Cover the palm side of a display hand, over its electronics and round the thumb's root. Origin: wrist axis at the top of the wrist platform; x to the back of the hand, y toward the thumb, z up.

The platform's edge runs from x = -23.5 to 23.5 and y = -23.5 to 36.5. A back cover meets yours at x = 11.2. The board's top edge lies at z = 42.5, and its plugs reach x = -1.9. Finger blocks start at z = 54 up to y = 10, and four finger leads come down behind x = 4.5. The thumb's lead crosses y = 10 at x = 7.6, z = 27.5.

The thumb swings in the space beyond y = 10, above z = 14, which must stay open. Its drive housing fills x = -15.5 to 12.9, y = 8 to 30, up to z = 13, with a nose to y = 32 between x = -2 and 10. On the axis x = -8, z = 6.5, a 12 mm plug head reaches y = 32.2, and the 12 mm motor reaches y = -17.5.

You can fix to an M2.5 thread in the frame (face x = 13, y = -20.5, z = 46.3) and one in the platform's edge (x = -23.5, y = 0, z = -2). Gripping fingers press about 30 N on the palm. It comes off for service. 120 a year.

The shape blends from the platform's outline to a flatter palm, and only 120 are needed, so I print it in PA12 powder, tumble it and dye it black.

The wall is 1.3 mm, closed by a roof at z = 53.6, just under the finger blocks. Behind x = 4.5 the roof is cut away for the leads. The rear edge lies at x = 11, which leaves a 0.2 mm seam.

Above the thumb's drive the cover simply stops, and the housing's top becomes the floor of the opening. Only a low band goes round the thumb's root. Standing alone, it is 2.5 mm thick, and is cut out where the housing needs room. At the housing's corner by x = -15.5, y = 29 a plain 2.5 mm band would clear it by less than 0.3 mm and all but touch just below z = 11, while a print can stray by 0.3 mm. So the band's inside is cut back there, to stand 0.5 mm off the housing's sides. That leaves about 1.5 mm of wall at the thinnest place of this cut. From z = 11 up, the cut for the housing's top goes deeper: at x = -16, y = 32.5 it leaves only about 0.2 mm, and from about z = 12 it breaks through the rim. Before the cover is made, that cut must end at y = 30.5 wherever x is below -14, which leaves about 1 mm.

Two screws hold the cover, both from the palm side. One sits deep in a 7 mm tubular boss that reaches the frame and props the palm against a grip. The other goes through an 8 mm wide tab over the platform's edge.

The part in CadQuery (millimetres):

```python
"""Palm cover. The platform's top, the brief's z = 0, is at z = 89 here."""

import math
import cadquery as cq

COLLAR_D = 47
PLATFORM_Z = 85
PLATFORM_TOP = 89
FINGER_PITCH = 19
FINGERS = {  # x, y, z, splay
    "little": (7.5, -1.5 * FINGER_PITCH, 166, -2),
    "ring": (11.5, -0.5 * FINGER_PITCH, 166, 0),
    "middle": (15, 0.5 * FINGER_PITCH, 168, 2),
    "index": (17, 1.5 * FINGER_PITCH, 165, 3),
}
SWING_X = 3.5
SWING_Y = 22
MODULE = 0.7
TEETH = 21
WORM_PITCH_D = 8.3
WHEEL_R = MODULE * TEETH / 2
CENTRES = WHEEL_R + WORM_PITCH_D / 2
HUMP_REAR = -8
SWING_Z = 95.5
SWING_TOP = 102
SWING_BOX = ((-15.5, 8), (12.9, SWING_Y - HUMP_REAR))
SWING_PLUG_HEAD_D, SWING_PLUG_HEAD = 12, 2.2
WEB_X = 13
PALM_ROWS = [
    (PLATFORM_TOP + 0.1, -23.5, 23.5, -23.5, 36.5, 0, 2, 3.2, 0),
    (98, -23, 24, -24, 37, 0.5, 2.1, 3.3, 0),
    (107, -20, 24.5, -26, 37.5, 2.5, 2.3, 3.3, 0),
    (116, -15.5, 25.5, -28, 38, 3.5, 2.6, 3.3, 0.1),
    (125, -12, 26.5, -31, 38.5, 3.5, 2.8, 3.4, 0.3),
    (133, -10.5, 28, -36, 39, 2.5, 3.1, 3.6, 0.8),
    (141, -10.5, 28, -38.5, 39.3, 2, 3.3, 3.8, 1),
    *[(z, -10.5, 28, -39.3, 39.3, 2, 3.3, 3.8, 1) for z in (148, 153.5, 158, 163, 168, 173)],
]
HOOD_ROWS = [(-55, 11, 0), (-33, 13.3, 0.1), (-22, 13.8, 0.15), (-17, 15, 0.25), (-12.5, 18.7, 0.5), (-8, 22.7, 0.8), (-3, 24, 0.9), (3, 24, 0.9), (8, 23, 0.9)]  # from the knuckle pin: height, back, depth of the valleys
HOOD_R = 10.8
COVER_WALL = 1.3
SEAM_X = 11
PALM_TOP = 142.6
HOOD_FLANK, ROOM_RUN = 4, 0.05  # the index hood's straight run into the hand's side; a cover's room past its ends
THUMB_BAY = (10, 101)  # the opening that the thumb swings in: its side and floor
PALM_SCREW = (-20.5, 135.3)
COVER_BOSS_D = 7.4
COVER_SEAT = 2
TAB_W, TAB_T, TAB_SCREW_Z, BAND_WALL = 8, 1.5, 87, 2.5
CLEARANCE = {1.6: 1.8, 2: 2.2, 2.5: 2.7, 3: 3.4, 4: 4.5}


def polar(r, angle, z=0):
    return (r * math.cos(math.radians(angle)), r * math.sin(math.radians(angle)), z)


def slab(x0, x1, y0, y1, z0, z1):
    return cq.Workplane("XY").box(x1 - x0, y1 - y0, z1 - z0, centered=False).translate((x0, y0, z0))


def rod(at, along, d, length):
    return cq.Workplane(cq.Plane(origin=at, normal=along)).circle(d / 2).extrude(length)


def hood_line(z, inset):
    """The level line round the four knuckle hoods, from the little finger's side to the index finger's."""
    crests, points, r = [], [], HOOD_R - inset
    for fx, fy, fz, splay in FINGERS.values():
        (z0, *low), (z1, *high) = next(pair for pair in zip(HOOD_ROWS, HOOD_ROWS[1:]) if pair[1][0] >= min(z - fz, HOOD_ROWS[-1][0]))
        back, depth = (a + (b - a) * (z - fz - z0) / (z1 - z0) for a, b in zip(low, high))
        crests.append((fx + back - inset, fy + back * math.sin(math.radians(splay)), depth))
    (x, y, _), (last_x, last_y, _) = crests[0], crests[-1]
    points += [(x - r + u, y + v) for u, v, _ in (polar(r, a) for a in (-90, -60, -30))]
    for (x0, y0, depth), (x1, y1, _) in zip(crests, crests[1:]):
        for k in range(6):
            t, near = k / 6, min(k, 6 - k) / 6 * (y1 - y0)
            hood = (x0 if k < 3 else x1 if k > 3 else (x0 + x1) / 2) - (r - math.sqrt(r * r - near * near) if k != 3 else 4.6 + inset / 2)
            points.append(((1 - depth) * (x0 + t * (x1 - x0)) + depth * hood, y0 + t * (y1 - y0)))
    return points + [(last_x - r + u, last_y + v) for u, v, _ in (polar(r, a) for a in (0, 30, 60))] + [(last_x - r - HOOD_FLANK, last_y + r)]


def palm_section(row, inset=0):
    """The level outline of the palm at one row."""
    z, x0, x1, y0, y1, widest, little, thumb, share = row
    hoods, points = hood_line(max(z, PALM_ROWS[3][0]), inset), []
    for x, y in hoods:
        b, n, edge = (y1 - inset, thumb, hoods[-1][1]) if y > 0 else (-y0 - inset, little, -hoods[0][1])
        s = 0.99 * y / edge
        smooth = widest + (x1 - widest - inset) * (1 - abs(s) ** n) ** (1 / n)
        points.append(((1 - share) * smooth + share * x, b * (s + share * (y / (1.5 * FINGER_PITCH + HOOD_R - inset) - s)), z))
    for k in range(17):
        c, s, _ = polar(1, 90 + 180 * k / 16)
        b, n = (y1 - inset, thumb) if s > 0 else (-y0 - inset, little)
        r = (abs(c) ** n + abs(s) ** n) ** (-1 / n)
        points.append((widest + (widest - x0 - inset) * r * c, b * r * s, z))
    points = points[-7:] + points[:-7]
    outline = cq.Edge.makeSpline([cq.Vector(*p) for p in points], periodic=True, parameters=list(range(len(points) + 1)))
    return cq.Wire.assembleEdges([outline])


def palm_form(inset):
    rows = [(row[0] + ROOM_RUN * (inset > 0) * (k // (len(PALM_ROWS) - 1) - (k == 0)), *row[1:]) for k, row in enumerate(PALM_ROWS)]  # a room runs past both ends
    return cq.Workplane(obj=cq.Solid.makeLoft([palm_section(row, inset) for row in rows]))


PALM_SCREW_SEAT, THUMB_LEAD_GAP = WEB_X - COVER_SEAT, (6.5, 110, 119)
TAB_X = -COLLAR_D / 2 - 0.1

bay_y, bay_z = THUMB_BAY
room = (
    palm_form(COVER_WALL)
    .cut(slab(-40, 40, -50, 50, PALM_TOP - COVER_WALL, 190))
    .cut(slab(-40, 40, bay_y - COVER_WALL, 50, 80, 190))
    .cut(rod((WEB_X, *PALM_SCREW), (-1, 0, 0), COVER_BOSS_D - 0.4, 40))
)
# the band round the thumb's root is thicker
under_bay = palm_form(BAND_WALL).intersect(slab(-40, 40, 0, 50, 80, bay_z + 0.2))
cover = (
    palm_form(0)
    .cut(room)
    .cut(under_bay)
    .cut(slab(SEAM_X, 50, -50, 50, 80, 190))
    .cut(slab(-40, 40, -50, 50, PALM_TOP, 190))
    .cut(slab(-40, 40, bay_y, 50, bay_z + 0.2 + COVER_WALL, 190))
    .cut(slab(SWING_BOX[0][0] - 0.5, 40, bay_y + 0.01, SWING_BOX[1][1] + 2.5, bay_z - 1, 110))  # the swing housing is the bay's floor
    .cut(slab(SWING_BOX[0][0] - 0.5, SWING_X, SWING_Y, SWING_BOX[1][1] + 0.5, 80, bay_z))  # room in the band for the housing's corner
    .cut(slab(SWING_BOX[0][0] - 0.5, 40, 0, bay_y + 1, bay_z - 1, SWING_TOP + 0.5))
    .cut(rod((SWING_X - CENTRES, SWING_BOX[1][1], SWING_Z), (0, 1, 0), SWING_PLUG_HEAD_D + 0.6, SWING_PLUG_HEAD + 0.3))
    .cut(slab(THUMB_LEAD_GAP[0], 40, 0, 20, *THUMB_LEAD_GAP[1:]))
    .cut(slab(4.5, 40, -34.5, 20, PALM_TOP - COVER_WALL - 4, 190))  # the fingers' leads come in here
    .union(rod((WEB_X, *PALM_SCREW), (-1, 0, 0), COVER_BOSS_D - 0.4, 10))
    .cut(rod((WEB_X, *PALM_SCREW), (-1, 0, 0), CLEARANCE[2.5] + 0.1, 5))
    .cut(rod((PALM_SCREW_SEAT, *PALM_SCREW), (-1, 0, 0), 4.9, 40))
    .union(slab(TAB_X - TAB_T, TAB_X, -TAB_W / 2, TAB_W / 2, PLATFORM_Z - 1, PLATFORM_TOP + 3))
    .union(slab(TAB_X, TAB_X + 1.2, -TAB_W / 2, TAB_W / 2, PLATFORM_TOP + 0.2, PLATFORM_TOP + 3))
    .cut(rod((TAB_X, 0, TAB_SCREW_Z), (-1, 0, 0), CLEARANCE[2.5] + 0.1, 5))
)

result = cover
```
